A prosthetic hand is driven by the wrist. This part runs along the forearm, from a hinge beside the wrist to a sliding cuff. The datum is the upright hinge axis, with x along the arm.

- Hinge: a fork, 21.1 mm high inside, with a flat floor 6.6 mm from the axis. Two flanged bushes, 9 mm outside with 0.8 mm flanges, are pressed in from above and below.
- The swing must stop on that floor, at 6° toward the arm and 20° away from it.
- A ball-guide rail, 70 × 7 × 4.8 mm, lies on the side facing the arm with its middle at x = 93. It has M3 threads every 15 mm.
- At x = 58 an M3 screw from below holds a post 8 mm across and enters 8 mm.
- The cuff presses up or down with 47 N at x = 98, 47 mm to the side.

Mass matters. Two a year.

The cuff's force both bends and twists the bar, so a square section serves better than a flat strip. It is 8 × 8 mm in 6061, milled all round because one flank seats the guide's rail and the head carries the stops.

The bending is greatest where the bar leaves the hub, at x = 17: 47 × 81 = 3.8 N m, or 45 MPa. The twist, 47 × 47 = 2.2 N m, adds 21 MPa of shear. Together they make about 57 MPa, and 6061-T6 yields near 275.

The hub is 19.4 mm high, so that with both flanges it fills the fork but for 0.1 mm. It runs into the bar with a 10 mm radius. Two flats on the head, 6.4 mm from the axis, stop the swing: their outer edges, 7.5 mm out, meet the fork's floor at the two end angles.

Three 3.2 mm cross holes hold the rail, at x = 63, 93 and 123. A 23 × 4.4 mm slot between the last two saves weight. The bar ends at x = 131, just past the rail.

The model, in build123d:

```python
"""Forearm bar. Two flats on its head stop the sideways tilt against the floor of the hinge's fork."""

import math
from build123d import *

CLEAR = {2: 2.2, 2.5: 2.7, 3: 3.2, 4: 4.3}  # clearance holes, ISO 273 fine; screws in tapped holes go in with medium thread locker
TILT_SPAN = 21
TILT_BUSH_D = 9
TILT_FLANGE_T = 0.8
BAR_HUB_T = TILT_SPAN - 2 * TILT_FLANGE_T
TILT_RANGE = (-20, 6)
BAR_L = 131
BAR_W = 8
BAR_HEAD_R = 6.2
BAR_FACE = 6.6
BAR_CHAMFER = 0.5
BAR_T, BAR_HUB_X, BAR_BLEND_R, BAR_SLOT = 8, 7, 10, (23, 4.4)  # the hub blends into the top of the bar; the slot lightens its tail
STRUT_X = 58
GUIDE_PITCH = 15
GUIDE_HOLES = 5
GUIDE_X = 93


def polar(radius, angle, centre=(0, 0)):
    return centre[0] + radius * math.cos(math.radians(angle)), centre[1] + radius * math.sin(math.radians(angle))


def tangent(a, b):
    """The straight from circle a to circle b, each (x, y, radius). A positive radius is passed anticlockwise."""
    heading = math.degrees(math.atan2(b[1] - a[1], b[0] - a[0]) - math.asin((b[2] - a[2]) / math.dist(a[:2], b[:2])))
    return polar(a[2], heading - 90, a), polar(b[2], heading - 90, b), heading


def turned(before, after, radius):
    """The angle through which a path turns on a circle, with its sign."""
    turn = (after - before + 1) % 360 - 1 if radius > 0 else -((before - after + 1) % 360 - 1)
    return turn if radius else 0


def hull(*circles, plane=Plane.XY):
    """The face inside a band laid anticlockwise round circles (x, y, radius); a negative radius is a hollow, none a corner."""
    circles = [(*c, 0)[:3] for c in circles]
    runs = [tangent(a, b) for a, b in zip(circles, circles[1:] + circles[:1])]
    with BuildSketch(plane) as sketch:
        with BuildLine():
            for circle, before, after in zip(circles, runs[-1:] + runs, runs):
                turn = turned(before[2], after[2], circle[2])
                if abs(turn) > 1e-4:
                    ThreePointArc(before[1], polar(circle[2], before[2] - 90 + turn / 2, circle), after[0])
                Line(after[0], after[1])
        make_face()
    return sketch.sketch


def side(y=0):
    """The plane in which side views are drawn: x along X, y along Z, at that Y."""
    return Plane.XZ.offset(-y)


def xz(point, y=0):
    return Vector(point[0], y, point[1])


def across(point, y=0, toward=1):
    """A place at a point of the side view, with Z along +Y or -Y."""
    return Pos(xz(point, y)) * Rot(X=-90 * toward)


GUIDE_SCREWS = [GUIDE_X + x * (GUIDE_HOLES - 1) * GUIDE_PITCH / 2 for x in (-1, 0, 1)]
BAR_SLOT_X = sum(GUIDE_SCREWS[1:]) / 2

half = BAR_W / 2
stops = [polar(3.5, 180 - limit + 90 * hand, polar(BAR_FACE, 180 - limit)) for limit, hand in zip(TILT_RANGE, (1, -1))]
plan = hull(stops[1], (0, 0, BAR_FACE - 0.2), stops[0], (0, 0, BAR_HEAD_R), (14, -half - 20, -20), (BAR_L - half, 0, half), (14, half + 20, -20), (0, 0, BAR_HEAD_R))
toe = BAR_HUB_X + BAR_BLEND_R
blend = hull((BAR_HUB_X, BAR_HUB_T + 1), (toe, BAR_T + BAR_BLEND_R, BAR_BLEND_R), (BAR_L, BAR_T), (BAR_L, BAR_HUB_T + 1), plane=side())
with BuildPart() as bar:
    extrude(plan, BAR_HUB_T, dir=(0, 0, 1))
    extrude(blend, BAR_W, both=True, mode=Mode.SUBTRACT)
    chamfer(bar.faces().sort_by(Axis.Z)[0].edges(), BAR_CHAMFER)
    with BuildSketch():
        with Locations((BAR_SLOT_X, 0)):
            SlotOverall(*BAR_SLOT)
    extrude(amount=BAR_T, mode=Mode.SUBTRACT)
    Hole(TILT_BUSH_D / 2)
    with Locations((STRUT_X, 0)):
        Hole(3 / 2)
    with Locations(*[across((x, BAR_T / 2)) for x in GUIDE_SCREWS]):
        Cylinder(CLEAR[3] / 2, BAR_W, mode=Mode.SUBTRACT)

result = bar.part
```
